- The last joint of a robot's thumb, which presses goods against the fingers.
- Datum: the joint's axis, x; the thumb points along −z and grips toward +y.
- It straddles a plastic housing 22 mm wide, with a round end of 11 mm radius about the axis.
- The servo's hollow output shows on both sides: 7 mm outside, 3 mm bore, 22.2 mm long. A 3 × 26 mm grooved pin goes through it.
- Motion: 0 to 80°. Torque: 0.6 N m, 1.2 N m at peak.
- A rubber pad, 28 × 10 mm and 2.5 mm thick, is bonded on the gripping side.
- It must pass between other fingers: at most 30 mm wide.
- Two a robot, 300 a year.

The servo drives from both ends, so the tip is a fork. Its gap is 22.4 mm, 0.2 mm clear of the housing on each side, and its floor lies 12 mm from the axis, 1 mm past the housing's round end. The cheeks are 2.3 mm thick, which makes 27 mm over all.

Below the fork the tip is solid and tapers to a blunt end 44 mm from the axis. The gripping side stays flat at y 8 along the whole taper, and the pad fits between the fork's floor and the end. At the pad's middle, 29 mm out, the peak torque presses with 1.2 / 0.029 = 41 N.

The weak spot is the drive through the pin: 1200 / 1.5 = 800 N at its surface, shared by two short seats in the cheeks. That has to be tested. Milled 6061 gives the press fit a firmer seat than plastic would.

The model, in CadQuery:

```python
"""Thumb tip."""

import cadquery as cq

THUMB_R = 11
THUMB_HALF = 13.5
THUMB_TIP = 44


def oblong(z, u0, u1, v0, v1, r):
    """A rounded rectangular wire at height z."""
    return (
        cq.Workplane("XY", origin=(0, 0, z))
        .moveTo(u0 + r, v0)
        .lineTo(u1 - r, v0)
        .tangentArcPoint((u1, v0 + r), relative=False)
        .lineTo(u1, v1 - r)
        .tangentArcPoint((u1 - r, v1), relative=False)
        .lineTo(u0 + r, v1)
        .tangentArcPoint((u0, v1 - r), relative=False)
        .lineTo(u0, v0 + r)
        .tangentArcPoint((u0 + r, v0), relative=False)
        .close()
        .val()
    )


# two round-topped ears
tip = (
    cq.Workplane("YZ")
    .moveTo(-8, -12)
    .lineTo(8, -12)
    .lineTo(8, 0)
    .threePointArc((0, 8), (-8, 0))
    .close()
    .extrude(THUMB_HALF, both=True)
)
slot = cq.Workplane("XY", origin=(0, 0, -12)).rect(2 * (THUMB_R + 0.2), 20).extrude(22)
tip = tip.cut(slot)

# the bridge below them
bridge = cq.Workplane("XY", origin=(0, 0, -15)).rect(2 * THUMB_HALF, 16).extrude(3)
tip = tip.union(bridge)

# the tapered end
end = cq.Solid.makeLoft(
    [
        oblong(-15, -THUMB_HALF, THUMB_HALF, -8, 8, 4),
        oblong(-19, -THUMB_HALF, THUMB_HALF, -8, 8, 4),
        oblong(7 - THUMB_TIP, -10, 10, -5, 8, 4),
        oblong(-THUMB_TIP, -5, 5, 2, 8, 2),
    ],
    True,
)
tip = tip.union(cq.Workplane(obj=end))

# pivot holes
tip = tip.cut(cq.Workplane("YZ").circle(3 / 2).extrude(THUMB_HALF, both=True))

result = tip
```
